We need the cover that closes one end of an air-driven rotary table and brings in its air, 0.6 MPa at most. Measure from the middle of the joint face's base edge, x across and y up. The body end is 65 x 37, with 18 mm bores at (±15, 16), 3 mm air passages at (±23, 30), M5 threads at (±10.5, 32.5) and (±24, 4.5), and 3 mm H7 holes, 3 deep, at (±16.3, 33.7). Each port feeds one bore and its passage. A rubber loop, 2 high and 1.3 wide, surrounds each pair at radii 10.05 and 3.85, and wants 0.4 squeeze. M10 x 1 shock absorbers screw in at (±13.75, 16) and push outward with about 325 N; an 18 mm sealing washer under each one's lock nut seals on the cover's outer face. M5 fittings enter from the end at (±23, 30) or from the sides. Round 4 mm switches slide past at both sides, centred at (±30, 10) and (±30, 22). Only the body may touch the machine bed. Dies open straight. 20,000 a year.

At 20,000 a year a die pays, so this is an A380 casting, 12 mm thick, with every pocket drafted to draw straight. The joint face is milled, then the threads and the side ports are machined.

Each rubber loop lies in a groove 1.9 wide and 1.6 deep between two walls, which gives the 0.4 squeeze. Inside it, a shallow recess joins port, bore and passage, and deepens to 4 mm beside the absorber's boss. The absorber gets 10.4 mm of thread, ample for 325 N.

The M5 screw heads sit in notches open to the top and base, which the die can form without slides. That leaves about 1.4 mm outside each screw hole, acceptable because the screws only pull along their axes. Two cast-on dowels, milled to 2.92 mm, locate the cover. The outline stands 0.2 mm inside the body's, so the body alone touches the bed. Side notches let the switches pass. Pockets in the middle and under the absorbers save metal.

The part in CadQuery (millimetres):

```python
"""Port cover."""

from math import acos, atan2, cos, radians, sin, tan
import cadquery as cq

WIDTH = 65
HEIGHT = 37
COVER_T = 12
EDGE = 0.3  # lead-in of seats and mouth of tapped holes
PITCH = {2: 0.4, 4: 0.7, 5: 0.8, 6: 1, 10: 1.5}  # ISO 261 coarse threads
CLEARANCE_D = {2: 2.2, 4: 4.5, 5: 5.5}  # ISO 273
DRILL_POINT = 140
DRILL_PAST = 2  # pitches of core hole under a blind thread
SWITCH_Y = 30
SWITCH_ZS = (10, 22)
BORE_Y = 15
BORE_Z = 16
PORT_Y, PORT_Z = 23, 30
COVER_THREAD = 5
UPPER_SCREW, LOWER_SCREW = (10.5, 32.5), (24, 4.5)
DOWEL_HOLE_D = 3
DOWEL_AT = (16.3, 33.7)
DRAFT, CORE_DRAFT = 1.4, 3.5
FACING, FLOOR_R, SEAT_R = 0.6, 0.8, 0.5  # stock on the joint face, and radii in cored pockets and gasket seats
COVER_CORNER_R, COVER_EDGE_R = 1, 0.5
SET_BACK = 0.2  # all round from the body's outline, so that the unit stands on the body alone
DOWEL_D, DOWEL_L, DOWEL_STOCK = DOWEL_HOLE_D - 0.08, 2, 0.5  # two on the joint face, cast on and milled to size
SWITCH_NOTCH_W = 5
SCREW_NOTCH_W, SCREW_NOTCH_DEPTH = 9.2, 5.5
PORT_THREAD, PORT_THREAD_DEPTH, PORT_WAY_D = 5, 4.8, 2.5  # ISO 16030 M5 air ports
SIDE_PORT_Z, SIDE_PORT_IN, SPOT_D, SPOT_DEPTH = 30.5, 6, 10, 0.7
BEAD_SEAT = 1.6
GROOVE_W, GROOVE_WALL = 1.9, 1  # each bead lies between two walls and fills 80% of its groove
POCKET_R, POCKET_TIP_R = 11, 4.8  # outside of the gasket round bore and passage
AIR_DEPTH, AIR_LEDGE, AIR_Y, AIR_CORNER_R, BOSS_D = 4, 0.7, 17, 1, 12.5  # air pocket beside each absorber's boss
CORE_DEPTH, CORE_WALL, CORE_R = 8.5, 2, 1.5
SAVER_L, SAVER_W, SAVER_DEPTH, SAVER_AT = 9, 2.4, 6, (14, 2.6)  # metal savers under the absorbers
ABSORBER_Y = 13.75
ABSORBER_THREAD = 10


def pair(y, z):
    return [(-y, z), (y, z)]


COVER_SCREWS = pair(*UPPER_SCREW) + pair(*LOWER_SCREW)
BORES, PASSAGES, DOWELS = pair(BORE_Y, BORE_Z), pair(PORT_Y, PORT_Z), pair(*DOWEL_AT)


def turned(profile):
    """A solid about Z from (radius, z) corners."""
    return cq.Workplane("XZ").polyline(profile).close().revolve(360, (0, 0, 0), (0, 1, 0))


def point_length(d):
    return d / 2 / tan(radians(DRILL_POINT / 2))


def drilled_hole(d, depth):
    return turned([(0, 0), (0, -depth - point_length(d)), (d / 2, -depth), (d / 2, 0)])


def tapped_hole(d, depth):
    """A blind thread with its countersink and core hole, from z = 0 down."""
    core, drilled = d - PITCH[d], depth + DRILL_PAST * PITCH[d]
    return turned([(0, 0), (0, -drilled - point_length(core)), (core / 2, -drilled), (core / 2, -depth), (d / 2, -depth), (d / 2, -EDGE), (d / 2 + EDGE, 0)])


def teardrop(inset=0.0):
    """The outline round the right-hand bore and its air passage."""
    bore, tip = cq.Vector(BORE_Y, BORE_Z), cq.Vector(PORT_Y, PORT_Z)
    large, small, way = POCKET_R - inset, POCKET_TIP_R - inset, (tip - bore).normalized()
    heading = atan2(way.y, way.x)
    spread = acos((large - small) / (tip - bore).Length)
    left = cq.Vector(cos(heading + spread), sin(heading + spread))
    right = cq.Vector(cos(heading - spread), sin(heading - spread))
    outline = cq.Wire.assembleEdges(
        [
            cq.Edge.makeLine(bore + right * large, tip + right * small),
            cq.Edge.makeThreePointArc(tip + right * small, tip + way * small, tip + left * small),
            cq.Edge.makeLine(tip + left * small, bore + left * large),
            cq.Edge.makeThreePointArc(bore + left * large, bore - way * large, bore + right * large),
        ]
    )
    return cq.Sketch().face(outline)


def cover_blank():
    """The die-cast outside, with the dowels but without the joint face's pockets."""
    outline = (
        cq.Sketch()
        .rect(WIDTH - 2 * SET_BACK, HEIGHT - 2 * SET_BACK)
        .vertices()
        .fillet(COVER_CORNER_R)
    )
    switch_notches = (
        cq.Workplane(origin=(0, 0, COVER_T))
        .pushPoints([at for z in SWITCH_ZS for at in pair(WIDTH / 2, z)])
        .slot2D(WIDTH - 2 * SWITCH_Y + SWITCH_NOTCH_W, SWITCH_NOTCH_W)
        .extrude(-COVER_T - 2 * FACING, taper=DRAFT)
    )
    blank = (
        cq.Workplane(origin=(0, HEIGHT / 2, -FACING))
        .placeSketch(outline)
        .extrude(FACING + COVER_T, taper=DRAFT)
        .cut(switch_notches)
        .faces(">Z")
        .edges()
        .fillet(COVER_EDGE_R)
    )
    for y, z in COVER_SCREWS:
        rim = HEIGHT if z > BORE_Z else 0
        notch = (
            cq.Workplane(origin=(y, rim, COVER_T))
            .slot2D(2 * abs(z - rim) + SCREW_NOTCH_W, SCREW_NOTCH_W, 90)
            .extrude(-SCREW_NOTCH_DEPTH, taper=DRAFT)
        )
        blank = blank.cut(notch)
    dowels = (
        cq.Workplane(origin=(0, 0, -FACING))
        .pushPoints(DOWELS)
        .circle(DOWEL_D / 2 + DOWEL_STOCK)
        .extrude(FACING - DOWEL_L, taper=CORE_DRAFT)
    )
    return blank.union(dowels)


def faced(casting):
    """A cover with its joint face and both dowels milled."""
    stock = (
        cq.Workplane()
        .box(WIDTH, HEIGHT, 2 * DOWEL_L, centered=(True, False, False))
        .translate((0, 0, -2 * DOWEL_L))
    )
    dowels = cq.Workplane().pushPoints(DOWELS).circle(DOWEL_D / 2).extrude(-DOWEL_L)
    return casting.cut(stock).union(dowels).faces("<Z").edges().chamfer(EDGE)


def cored_pocket(outline, depth, floor_r, top=-FACING, island=None):
    """A drafted pocket in a cover's joint face, round an island if there is one."""
    plane = cq.Workplane(origin=(0, 0, top))
    pocket = plane.placeSketch(outline).extrude(depth - top, taper=CORE_DRAFT)
    if island:
        core = cq.Workplane(origin=(0, 0, top)).placeSketch(island).extrude(depth - top, taper=-CORE_DRAFT)
        pocket = pocket.cut(core)
    return pocket.faces(">Z").edges().fillet(floor_r)


def air_pocket():
    """From the port down to the bore, above and outside the absorber's boss."""
    return (
        teardrop(GROOVE_W + GROOVE_WALL + AIR_LEDGE)
        .push([(ABSORBER_Y, BORE_Z)])
        .circle(BOSS_D / 2, mode="s")
        .push([(0, HEIGHT / 2)])
        .rect(2 * AIR_Y, HEIGHT, mode="s")
        .push([(0, BORE_Z / 2)])
        .rect(WIDTH, BORE_Z, mode="s")
        .reset()
        .vertices("<X or <Y")
        .fillet(AIR_CORNER_R)
        .reset()
    )


def at_height(y):
    """Selects what lies at one height of a sketch."""
    return cq.selectors.BoxSelector((-WIDTH, y - 0.01, -1), (WIDTH, y + 0.01, 1))


def port_cover_casting():
    waist = (
        cq.Sketch()
        .push([(0, HEIGHT / 2)])
        .rect(2 * UPPER_SCREW[0], HEIGHT - 2 * CORE_WALL)
        .push(BORES)
        .circle(POCKET_R + CORE_R, mode="s")
        .push(pair(*UPPER_SCREW))
        .circle(SCREW_NOTCH_W / 2 + CORE_WALL, mode="s")
        .push(pair(UPPER_SCREW[0], CORE_WALL))
        .circle(2 * CORE_WALL, mode="s")
        .reset()
        .vertices(-(at_height(BORE_Z) + at_height(UPPER_SCREW[1])))
        .fillet(CORE_R)
        .reset()
    )
    saver = cq.Sketch().push([SAVER_AT]).slot(SAVER_L - SAVER_W, SAVER_W).reset()
    flare = FACING * tan(radians(CORE_DRAFT))
    casting = cover_blank().cut(cored_pocket(waist, CORE_DEPTH, FLOOR_R))
    for pocket in (
        cored_pocket(teardrop(-flare), BEAD_SEAT, SEAT_R, island=teardrop(GROOVE_W + flare)),
        cored_pocket(teardrop(GROOVE_W + GROOVE_WALL - flare), BEAD_SEAT, SEAT_R),
        cored_pocket(air_pocket(), AIR_DEPTH, FLOOR_R, top=BEAD_SEAT),
        cored_pocket(saver, SAVER_DEPTH, SEAT_R),
    ):
        casting = casting.cut(pocket).cut(pocket.mirror("YZ"))
    return casting


cover = (
    faced(port_cover_casting())
    .copyWorkplane(cq.Workplane(origin=(0, 0, COVER_T)))
    .pushPoints(COVER_SCREWS)
    .hole(CLEARANCE_D[COVER_THREAD])
    .pushPoints(pair(ABSORBER_Y, BORE_Z))
    .cskHole(ABSORBER_THREAD, ABSORBER_THREAD + 2 * EDGE, 90)
    .pushPoints(PASSAGES)
    .hole(PORT_WAY_D, COVER_T - AIR_DEPTH + 1)
)
port = tapped_hole(PORT_THREAD, PORT_THREAD_DEPTH)
for y, z in PASSAGES:
    cover = cover.cut(port.translate((y, z, COVER_T)))

spot = cq.Workplane().circle(SPOT_D / 2).extrude(2 * SPOT_DEPTH)
way = drilled_hole(PORT_WAY_D, WIDTH / 2 - SPOT_DEPTH - PORT_Y)
for tool in (spot, port, way):
    side_port = tool.rotate((0, 0, 0), (0, 1, 0), 90).translate((WIDTH / 2 - SPOT_DEPTH, SIDE_PORT_Z, COVER_T - SIDE_PORT_IN))
    cover = cover.cut(side_port).cut(side_port.mirror("YZ"))

result = cover
```
